We need the pivot for a swinging arm in a wrapping machine. The arm presses a film wheel against its partner and swings 2 degrees.

Datum is the underside of a fixed aluminium plate, 20 mm thick. The arm, up to 3.5 kg with its wheel, hangs below it on your part. Its bore is 14.0 mm, and the arm is 29.9 mm long there, starting 0.1 mm below the datum. It must swing freely without dropping or rocking noticeably. The hole in the plate is yours to define; fitting is from below, with a spanner.

At the datum the arm brings 180 N sideways and a tilting moment of 11 N m, both steady. A gear turns 49 mm below the datum, so stay above 48.

The place is dry, under a cover. 240 a year.

One turned piece does the whole job: bearing, retaining flange and screw. C45 bar suits it, with a blackened finish.

The journal is 13.95 mm, 0.05 under the bore, and 30.05 long, which leaves the arm 0.15 mm of end play. A 22 mm flange holds the arm up. Below it a 17 mm hexagon, 6 high, takes the spanner; the part ends 39 mm below the datum.

An M10 thread enters the plate and stops at 16 mm, inside its thickness. The journal's end seats on the plate, so a tightened stud carries the tilt on that shoulder. The weakest section is the 7.8 mm neck behind it, which lets the shoulder seat fully. Were it to take all 11 N m alone, it would see 11,000 / 46.6 = 236 MPa, still below the 305 or so at which normalised C45 bar of this size yields.

CAD program (FreeCAD, mm):

```python
"""Arm stud."""

from math import cos, radians, sin, sqrt

import FreeCAD as App
import Part
from FreeCAD import Vector

LEAD_IN = 0.5


def polar(r, angle, z):
    return Vector(r * cos(radians(angle)), r * sin(radians(angle)), z)


def hexagon(flats, a, b):
    corners = [polar(flats / sqrt(3), 60 * k, a) for k in range(6)]
    return Part.Face(Part.makePolygon(corners + corners[:1])).extrude(Vector(0, 0, b - a))


def turned(corners):
    """Revolves a closed profile (r, z) about Z."""
    points = [Vector(r, 0, z) for r, z in corners]
    profile = Part.Face(Part.makePolygon(points + points[:1]))
    return profile.revolve(Vector(0, 0, 0), Vector(0, 0, 1), 360)


# Both ends are chamfered, and the shoulders
edge = 1
shaft = turned([
    (0, -33),
    (22 / 2 - edge, -33),
    (22 / 2, -33 + edge),
    (22 / 2, -30.05 - LEAD_IN),
    (22 / 2 - LEAD_IN, -30.05),
    (13.95 / 2, -30.05),
    (13.95 / 2, -LEAD_IN),
    (13.95 / 2 - LEAD_IN, 0),
    (7.8 / 2, 0),
    (7.8 / 2, 3),
    (10 / 2 - LEAD_IN, 3),
    (10 / 2, 3 + LEAD_IN),
    (10 / 2, 16 - edge),
    (10 / 2 - edge, 16),
    (0, 16),
])

result = shaft.fuse(hexagon(17, -39, -33)).removeSplitter()
Part.show(result)
```
